- Takes 63 A from a clamped supply wire to a flexible braid, and is the fixed anvil of the terminal.
- Datum: X forward from the rail's front face, Y up from the rail's middle.
- An M5 screw, axis at Y 34.3, presses on the front with about 2,500 N; its tip stands at X 19.5.
- The wire, up to 25 mm2, comes down from Y 42 in the space X 9.2 to 17.8 and is squeezed against the back. It must not pull out.
- The clamp passes round this part; it is 9.7 wide inside and reaches from Y 29.9 to 38.7.
- The braid, 7 wide, is brazed on from below at Y 26.6, X 10.5 to 14.3.
- The room inside the case ends at Y 39.7.
- Yearly need: 2,000,000.

Between the wire space at X 17.8 and the screw's tip at 19.5 there is 1.7 mm, so I take 1.52 mm strip. At 7 mm wide it passes through the clamp with room at both sides. ETP copper carries the current with little heat, and tin keeps the clamped joint from tarnishing.

The piece is a plain L: one leg stands behind the screw up to Y 39.5, the other runs back to X 10.5 above the braid. The inner bend radius is 1.9, more than the thickness, so the copper does not crack.

Three grooves, 0.6 wide, 0.2 deep and 4.8 long, are coined across the back, where their edges bite into the wire. The section there is 7 x 1.52 - 4.8 x 0.2 = 9.7 mm2, which makes 6.5 A/mm2 at 63 A. Stamping and forming from strip suits one thickness and one bend.

The model, in CadQuery:

```python
"""Upper tongue."""

import cadquery as cq

TONGUE_X, TONGUE_Y, TONGUE_T, TONGUE_R = 18.74, 27.4, 1.52, 1.9
SERRATIONS, SERRATION = (32, 34.9, 37.8), (0.2, 0.6, 4.8)  # coined across the tongue's back
STRIP_W = 7
UPPER_TONGUE = [(TONGUE_X, 39.5), (TONGUE_X, TONGUE_Y), (10.5, TONGUE_Y)]

(_, top), _, (tip, _) = UPPER_TONGUE
inner = (TONGUE_X - TONGUE_T / 2, TONGUE_Y + TONGUE_T / 2)
outer = (TONGUE_X + TONGUE_T / 2, TONGUE_Y - TONGUE_T / 2)

# Bent strip, with its inner bend radius
part = (
    cq.Workplane("XY")
    .polyline([(inner[0], top), inner, (tip, inner[1]), (tip, outer[1]), outer, (outer[0], top)])
    .close()
    .extrude(STRIP_W / 2, both=True)
    .edges(cq.selectors.NearestToPointSelector((*inner, 0)))
    .fillet(TONGUE_R)
    .edges(cq.selectors.NearestToPointSelector((*outer, 0)))
    .fillet(TONGUE_R + TONGUE_T)
)

serrations = (
    cq.Workplane("XY")
    .pushPoints([(TONGUE_X - (TONGUE_T - SERRATION[0]) / 2, y) for y in SERRATIONS])
    .rect(SERRATION[0], SERRATION[1])
    .extrude(SERRATION[2] / 2, both=True)
)

result = part.cut(serrations)
```
